A small servo swings each digit of a robot hand sideways. Its horn is held at the front, and its case turns. At the back, on the same axis, the case needs a second pivot so that the horn's bearing doesn't take the tilting load alone.

Measure from the flat back of the case. There is a 2.1 mm hole on the axis, 5 mm deep, for a tapping screw. From 0 to 1.8 mm the finger's wall surrounds the axis with an 8.4 mm opening. From 4 to 6.5 mm comes the fixed arm, an aluminium plate with an 8 mm hole. Nothing should stand out beyond the arm.

The motion is slow, 30° each way, with a radial load of up to 58 N in the arm's hole. It runs dry in a clean room, and the case stays below 50 °C. Five go in each hand, so we need 500 a year.

The job is a short, lightly loaded journal. In the 2.5 mm arm, 58 N gives 58/(7.8 x 2.5) = 3 MPa of bearing pressure. At this slow swing PLA can carry that, so I print it solid, standing on the servo end, in 0.1 mm layers for a round outside.

It is 7.8 mm across, which leaves 0.2 mm of play in the arm, and 6.5 mm long, flush with the arm's outer face. A 5.2 mm recess hides the head of an M2.6 x 6 tapping screw. The floor under the head is 2 mm thick, so the screw enters the 5 mm hole by 4 mm.

The layers lie across the journal, so bending pulls them apart. Below the recess floor the screw clamps them together. At that floor the load's lever is 3.25 mm, and 58 x 3.25/37 = 5 MPa is low enough. A 0.4 mm chamfer at the foot keeps the edge from holding it off the case.

CAD program (CadQuery, mm):

```python
"""Spacer. Screwed to the side servo's back, it turns in the carrier's rear arm."""

import cadquery as cq

XC_D = 23
XC_HORN_T = 3
HUB_R = 8
ARM_T = 3
REAR_Y = (25, 27.5)
SPACER_D = 8
SPACER_PLAY = 0.2
SPACER_FLOOR = 2
XC_FRONT = -HUB_R + ARM_T + XC_HORN_T
XC_BACK = XC_FRONT + XC_D


def turned(*corners):
    """A profile of (radius, z) revolved about z."""
    return cq.Workplane("XZ").polyline(corners).close().revolve(360, (0, 0), (0, 1))


r, length = (SPACER_D - SPACER_PLAY) / 2, REAR_Y[1] - XC_BACK
spacer = turned(
    (1.45, 0), (r - 0.4, 0), (r, 0.4), (r, length), (2.6, length), (2.6, SPACER_FLOOR), (1.45, SPACER_FLOOR)
)

result = spacer
```
